- Pushes a ball-bearing follower down when a nozzle is pressed onto a circuit board.
- It sits on the flat top of a steel jaw, which is the height datum. The jaw's mouth is open from x = -12.5 toward the nozzle's axis at x = 0.
- The jaw has an M2 thread at x = -15.3 and a 1.5 mm dowel at x = -19.4, both on its centreline.
- The follower is 5 mm across and spans x = -11.5 to -9. Its top runs 0.06 mm below the datum, and it enters from either side.
- Room: a slider begins at x = -21.1 and a moving body at x = -8. On its way down the lip passes through a 6.2 mm wide gap in a fixed raceway, centred on y = 0.
- The upward load is 4.5 N in placing and up to 24 N at the drive's peak.
- 1,200 are needed a year.

The lip is a small flat bar under rolling load. It is cut from 420 stainless sheet, drilled, hardened, and ground where followers bear. It is 11.8 mm long, 5.2 mm wide and 2.4 mm thick, and ends 0.1 mm short of the slider and 1.2 mm short of the moving body.

Followers arrive from both sides with only 0.06 mm to spare. Each long edge therefore rises 0.2 mm over its last 1 mm, with a 3.2 mm flat between the ramps. The dowel hole keeps the lip square to their path.

The load acts about 5 mm beyond the screw. At the 2.1 mm screw hole, 24 N × 5 mm on the remaining 3.1 × 2.4 mm gives about 41 MPa. The lip pries about its heel, so the screw carries nearly twice the load: 45 N at the peak.

CAD program (build123d, mm):

```python
"""Jaw lip, drawn in place: x is from the nozzle's axis, and the jaw's flat top, the height datum, is at z = 41.56."""

from collections import namedtuple
from math import acos, sin, tan
from build123d import *

TIP_Z = 16
ROLLER_D = 5
ROLLER_Z = 23
LEAD_IN = 1
LIP_RISE = 0.2
TRACK_Z = ROLLER_Z - ROLLER_D / 2
JAW_X = (-18, -9.2)
JAW_PLAY, LIP_W, LIP_T, LIP_HEEL, LIP_PIN_X, LIP_PIN_D = 0.06, 5.2, 2.4, -21, -19.4, 1.5
LIP_SCREW_X = -15.3
PITCH = {1.6: 0.35, 2: 0.4, 2.5: 0.45, 3: 0.5, 4: 0.7, 5: 0.8, 13.157: 1.337}
Z = Vector(0, 0, 1)
Bore = namedtuple("Bore", "at along d depth kind through sink", defaults=(0,))


def drilled(at, along, d, depth, through=True):
    return Bore(Vector(at), Vector(along), d, depth, "drill", through)


def reamed(at, along, d, depth, through=True, sink=0):
    return Bore(Vector(at), Vector(along), d, depth, "ream", through, sink)


def pilot(hole):
    """Diameter and full depth of the drill that goes ahead of a tap or reamer."""
    if hole.kind == "tap":
        return round((hole.d - PITCH[hole.d]) * 20) / 20, hole.depth + (0 if hole.through else 2 * PITCH[hole.d])
    if hole.kind == "ream":
        return hole.d - 0.2, hole.depth + (0 if hole.through else 0.6)
    return hole.d, hole.depth


def outline(*corners):
    """A face through corners (x, y), or (x, y, radius) where they are rounded."""
    points, spans = [Vector(c[0], c[1]) for c in corners], []
    for k, corner in enumerate(corners):
        here = points[k]
        if len(corner) < 3 or not corner[2]:
            spans.append((here, None, here))
            continue
        back, on = (points[k - 1] - here).normalized(), (points[(k + 1) % len(points)] - here).normalized()
        half = acos(back.dot(on)) / 2
        reach, crown = corner[2] / tan(half), corner[2] / sin(half) - corner[2]
        spans.append((here + back * reach, here + (back + on).normalized() * crown, here + on * reach))
    edges = []
    for (start, crown, end), after in zip(spans, spans[1:] + spans[:1]):
        if crown is not None:
            edges.append(Edge.make_three_point_arc(start, crown, end))
        if (after[0] - end).length > 1e-6:
            edges.append(Edge.make_line(end, after[0]))
    face = Face(Wire(edges))
    return face if face.normal_at().Z > 0 else -face


def panel(x0, x1, y0, y1, radius=0):
    return outline((x0, y0, radius), (x1, y0, radius), (x1, y1, radius), (x0, y1, radius))


def along_z(face, z0, z1, mode=Mode.ADD, at=Location()):
    extrude(at * Plane.XY.offset(z0).location * face, amount=z1 - z0, mode=mode)


def along_x(face, x0, x1, mode=Mode.ADD, at=Location()):
    """Extrudes a face that is drawn in y and z."""
    extrude(at * Plane.YZ.offset(x0).location * face, amount=x1 - x0, mode=mode)


def bore_shape(hole):
    """A hole as the tools leave it; a blind one ends in the drill's point."""
    d, depth = pilot(hole)
    mouth = [(hole.d / 2 + hole.sink + 0.01, -0.01), (hole.d / 2, hole.sink)] if hole.sink else [(hole.d / 2, -0.01)]
    profile = [(0, -0.01), *mouth, (hole.d / 2, hole.depth)]
    if hole.through or hole.kind == "flat":
        profile += [(0, hole.depth)]
    else:
        profile += [(d / 2, hole.depth), (d / 2, depth)] * (depth > hole.depth) + [(0, depth + 0.3 * d)]
    return Plane(hole.at, z_dir=hole.along) * Solid.revolve(Plane.XZ * outline(*profile), 360, Axis.Z)


def drill(holes):
    add([bore_shape(hole) for hole in holes], mode=Mode.SUBTRACT)


JAW_FLOOR = TIP_Z + TRACK_Z
JAW_ROOF = TIP_Z + TRACK_Z + ROLLER_D + JAW_PLAY


def lead_ins(width, height, rise):
    """A face of the jaw's mouth from side to side: a flat between two ramps."""
    return [(side * (width / 2 + k * LEAD_IN), height + (k + 1) * rise) for side, k in ((-1, 1), (-1, -1), (1, -1), (1, 1))]


LIP_FACE = panel(LIP_HEEL, JAW_X[1], -LIP_W / 2, LIP_W / 2, 0.5)
LIP_HOLES = [drilled((LIP_SCREW_X, 0, JAW_ROOF + LIP_T), -Z, 2.1, LIP_T), reamed((LIP_PIN_X, 0, JAW_ROOF + LIP_T), -Z, LIP_PIN_D + 0.03, LIP_T)]

with BuildPart() as lip:
    along_z(LIP_FACE, JAW_ROOF, JAW_ROOF + LIP_T)
    along_x(outline(*lead_ins(LIP_W, JAW_ROOF, LIP_RISE), (LIP_W, JAW_FLOOR), (-LIP_W, JAW_FLOOR)), LIP_HEEL, JAW_X[1], Mode.SUBTRACT)
    drill(LIP_HOLES)

result = lip.part
```
